We need the rear bearing for the arbor that carries a dial indicator's long hand. Datum: the arbor's axis, and the end faces of two pillars on which the part rests; front is positive.

- Pillars: at x = 14 and x = −12.5 mm, 4 mm across, with dowels 2.485 mm wide and 0.8 mm long. M1.6 × 4 screws come from behind.
- Arbor: 0.792 mm pivot, oiled, with a 1.5 mm shoulder in front.
- Behind: a 4 mm spindle slides past, its surface 1.5 mm behind the datum. The edge of its guide, at x = 9.3 to 10.1, is 1.3 mm behind.
- In front: a hairspring turns 0.4 mm away.
- Other arbors leave 9 mm free above and below the axis; a cross pin in the spindle comes down to 8 mm above it.
- Longer pillars, 4 mm across, pass the part's ends: at x = −16.5 mm, centred 5 mm above and below the axis, and at x = 14 mm, centred 8 mm above and below.

The worst load comes at assembly, when the hand is pushed on and the arbor presses rearward with 45 N. Its pivot must stay in line with a front bearing within a few hundredths. Quantity: 20,000 a year.

A strip held at both ends suits the push far better than an arm from one pillar. It is blanked from 1 mm half-hard C260 brass, which leaves 0.5 mm to the spindle and 0.3 mm to its guide.

The push lifts the strip off its pillars, so the two screws hold it, with up to 24 N each. Seen as a beam free to tilt at the screws, 45 N gives 45 × 14 × 12.5 / 26.5 = 297 N mm. At 7 mm wide, less the pivot hole and its sink, that is about 300 MPa, under the 360 MPa or so of half-hard brass. The clamped ends lower it further. A 5 mm strip would reach about 450 MPa.

The 2.5 mm holes are reamed to fit the dowels, and the 0.8 mm pivot hole is reamed in the same jig, within a zone of 0.05 mm. It bears over 0.7 mm; a 1.4 mm countersink at the rear holds the oil. Round ends follow the pillars and leave 2.25 mm of metal round each dowel.

CAD program (CadQuery, mm):

```python
"""Centre bridge. It stands on a pillar at each end, and bears the push that seats the long hand.

z = 0 is the rear face; the pillars' end faces, the brief's datum, lie at z = 1.
"""

import cadquery as cq

PIVOT_HOLE = 0.8
BEARING_L = 0.7
PILLAR_HOLE = 2.5
BRIDGE_T = 1
CENTRE_BRIDGE_W = 7
CENTRE_PILLARS = [(14, 0), (-12.5, 0)]


def oil_sink(t):
    """The diameter of a pivot hole's countersink, in sheet of this thickness."""
    return round(PIVOT_HOLE + 2 * (t - BEARING_L), 1)


def bridge_holes(bridge, pillars, pivots):
    """Seats for the pillars' dowels, and pivot holes with their oil sinks at the rear."""
    return (
        bridge.faces(">Z")
        .workplane(origin=(0, 0, 0))
        .pushPoints(pillars)
        .hole(PILLAR_HOLE)
        .copyWorkplane(cq.Workplane("YX"))
        .pushPoints([(y, x) for x, y in pivots])
        .cskHole(PIVOT_HOLE, oil_sink(BRIDGE_T), 90)
    )


(right, y), (left, _) = CENTRE_PILLARS
bridge = (
    cq.Workplane("XY", origin=((left + right) / 2, y, 0))
    .slot2D(right - left + CENTRE_BRIDGE_W, CENTRE_BRIDGE_W)
    .extrude(BRIDGE_T)
)

result = bridge_holes(bridge, CENTRE_PILLARS, [(0, 0)])
```
